A scroll pump shakes unless its orbiting mass is balanced. I need the larger of its two counterweights, the one beside the crank: 24 kg·mm, directly opposite the crank pin, at up to 1,725 rpm.

It sits on a 35.96 mm collar of the crankshaft that runs from 52 to 77 mm, measured from the scroll joint toward the motor. The collar has a flat on the pin's side, 1 mm deep and 8 mm long, centred at 64.5. The weight slides on from the motor end.

Room is short. Screw heads on the orbiting scroll end at 50.4, and the front main bearing starts at 78. A shim ring, 42 mm across, fills the 1 mm between the collar and that bearing, and must seat on the collar. A bellows surrounds everything; opposite the pin it leaves at least 60 mm of radius. The space is at atmospheric pressure and dry. Yearly need: 3,000, one per pump.

The space is small for 24 kg·mm, so I want a dense, cheap metal in a shape that puts it far out. Mild steel S235 does that. The outline is laser cut from 25 mm plate, then bored and tapped, and zinc plated.

It is a half disc of 58.5 mm radius on a round hub of 25 mm radius. The half of the hub on the pin's side counts against the balance, so it is kept small: 2/3 × (58.5³ − 25³) × 25 × 7.85e-6 = 24 kg·mm. The radius leaves at least 1.5 mm to the bellows. The 25 mm thickness fills the collar and stays 1.6 mm from the screw heads and 1 mm from the bearing. With a plain face it would leave nothing to the shim, which reaches 3 mm beyond the bore all round: plate that runs a few tenths thick would hold the shim off the collar. So the motor-side face has a recess 43 mm across and 1.5 mm deep, turned along with the bore. Being round, the recess leaves the balance as it is.

An M5 set screw runs through the 7 mm hub wall onto the crankshaft's flat, which fixes the angle. At speed the weight pulls with 0.024 × 181² = 790 N, away from the pin. That presses the screw harder onto its flat.

CAD program (OpenSCAD, mm):

```openscad
// Front weight. z = 0 is its end at 52 mm from the scroll joint; z points toward the motor, and the crank pin is on the +y side.

$fn = 192;

collar_d = 36;
hub = 25;
radius = 58.5;
thick = 25;
corner_r = 3;
peg_d = 5;
recess_d = 43;  // clears the 42 mm shim, which must seat on the collar
recess_h = 1.5;
eps = 0.01;

module half_disc(r) {
    intersection() {
        circle(r);
        translate([-r - 1, -r - 1]) square([2 * r + 2, r + 1]);
    }
}

module weight_face(hub, radius) {
    // outer corners
    offset(r = corner_r) offset(delta = -corner_r)
        // inner corners, where the hub meets the straight edge
        offset(r = -corner_r) offset(delta = corner_r)
            union() {
                half_disc(radius);
                circle(hub);
            }
}

module weight(bore, hub, radius, thick) {
    difference() {
        linear_extrude(thick) weight_face(hub, radius);
        translate([0, 0, -eps]) cylinder(d = bore, h = thick + 2 * eps);
        translate([0, 0, thick - recess_h]) cylinder(d = recess_d, h = recess_h + eps);
        translate([0, 0, thick / 2]) rotate([-90, 0, 0]) cylinder(d = peg_d, h = radius);
    }
}

weight(collar_d, hub, radius, thick);
```
